- The fixed part of a drone's outer-rotor motor: it holds the stator and both bearings.
- Datum: centre of the foot, z up.
- Four M3 screws enter 3 mm from below, on a 19 mm circle, at 45° to the arm.
- The bearings are 5 x 11 x 5 mm, at z 1.5 to 6.5 and 17 to 22. Their axis must agree with the stator's within 0.02 mm.
- The stator has a 14 mm bore and fills z 6.8 to 21.8. Its windings hang down to z 4.3.
- The rotor turns above z 6 and is 37 mm across.
- Three leads, 2.9 mm thick, leave side by side toward the arm.
- Loads: the shaft pulls the lower bearing up with 26.5 N; the stator reacts 0.49 N m.
- Dry outdoor air cools it.
- 8,000 a year.

Everything hangs on one axis, so the part is turned from 7075-T6 bar and finished on its own tube.

The tube is 13.98 mm outside, for bonding the stator, which stops on a 15 mm shoulder. Its 11.02 mm bores leave a wall of 1.5 mm. A 9.8 mm step between the bearings takes the shaft's pull: the lower bearing presses up against solid metal. The stator's bond has little to do, since 490 / (π × 14 × 15 × 7) is 0.11 MPa.

The floor is 4 mm thick. That gives the screws their 3 mm of thread and stays below the windings. It spreads to 36 mm and covers the rotor's open end.

A second operation mills and taps from below. Three windows save mass and let air in, and a 10 mm notch passes the three leads, which together need 8.7 mm.

The model, in build123d:

```python
"""Motor base."""

import math
from build123d import *

MOTOR_PCD = 19
BASE_D, BASE_FOOT_D, BASE_H, BASE_RIM = 36, 27, 4, 2
BASE_WINDOW, LEAD_NOTCH = (11.8, 16, 9), (11.5, 10)  # radii and rib between windows; where the notch starts, and its width
STATOR_BORE = 14
STATOR_Z = 6.8
STATOR_STOP_D = 15
BEARING_D = 11
BEARING_H = 5
BEARING_STEP_D = 9.8
BEARING_ZS = (1.5, 17)
TUBE_TOP = BEARING_ZS[1] + BEARING_H
GLUE_GAP = 0.02
LEAD_IN = 0.3


def sector(inner, outer, rib, count):
    """One of count windows between two radii, about +x, with ribs of even width between them."""
    half = math.pi / count
    apex = rib / 2 / math.sin(half)
    with BuildSketch(mode=Mode.PRIVATE) as window:
        Circle(outer)
        Circle(inner, mode=Mode.SUBTRACT)
        Polygon((apex, 0), (apex + outer, -outer * math.tan(half)), (apex + outer, outer * math.tan(half)), align=None, mode=Mode.INTERSECT)
        fillet([v for v in window.vertices() if abs(v.Y) > 0.01], 1.6)
    return window.sketch


TUBE_R, BORE_R = (STATOR_BORE - GLUE_GAP) / 2, (BEARING_D + GLUE_GAP) / 2
BASE_OUTSIDE = [(BASE_FOOT_D / 2, 0), (BASE_D / 2, BASE_H - BASE_RIM), (BASE_D / 2, BASE_H), (STATOR_STOP_D / 2, BASE_H), (STATOR_STOP_D / 2, STATOR_Z), (TUBE_R, STATOR_Z),
                (TUBE_R, TUBE_TOP - LEAD_IN), (TUBE_R - LEAD_IN, TUBE_TOP)]
BASE_INSIDE = [(BORE_R + LEAD_IN, TUBE_TOP), (BORE_R, TUBE_TOP - LEAD_IN), (BORE_R, BEARING_ZS[1]), (BEARING_STEP_D / 2, BEARING_ZS[1]),
               (BEARING_STEP_D / 2, BEARING_ZS[0] + BEARING_H), (BORE_R, BEARING_ZS[0] + BEARING_H), (BORE_R, LEAD_IN), (BORE_R + LEAD_IN, 0)]


def lead_notch():
    with BuildSketch(mode=Mode.PRIVATE) as notch:
        with Locations((-LEAD_NOTCH[0], 0)):
            RectangleRounded(BASE_D / 2 - LEAD_NOTCH[0] + 3, LEAD_NOTCH[1], 1.6, align=(Align.MAX, Align.CENTER))
    return notch.sketch


window, notch = sector(*BASE_WINDOW, 4), lead_notch()
with BuildPart() as base:
    with BuildSketch(Plane.XZ):
        Polygon(*BASE_OUTSIDE, *BASE_INSIDE, align=None)
    revolve(axis=Axis.Z)
    with BuildSketch():
        with PolarLocations(0, 3, -90, 270):
            add(window)
        add(notch)
        with PolarLocations(MOTOR_PCD / 2, 4, 45):
            Circle(3 / 2)
    extrude(amount=BASE_H, mode=Mode.SUBTRACT)

result = base.part
```
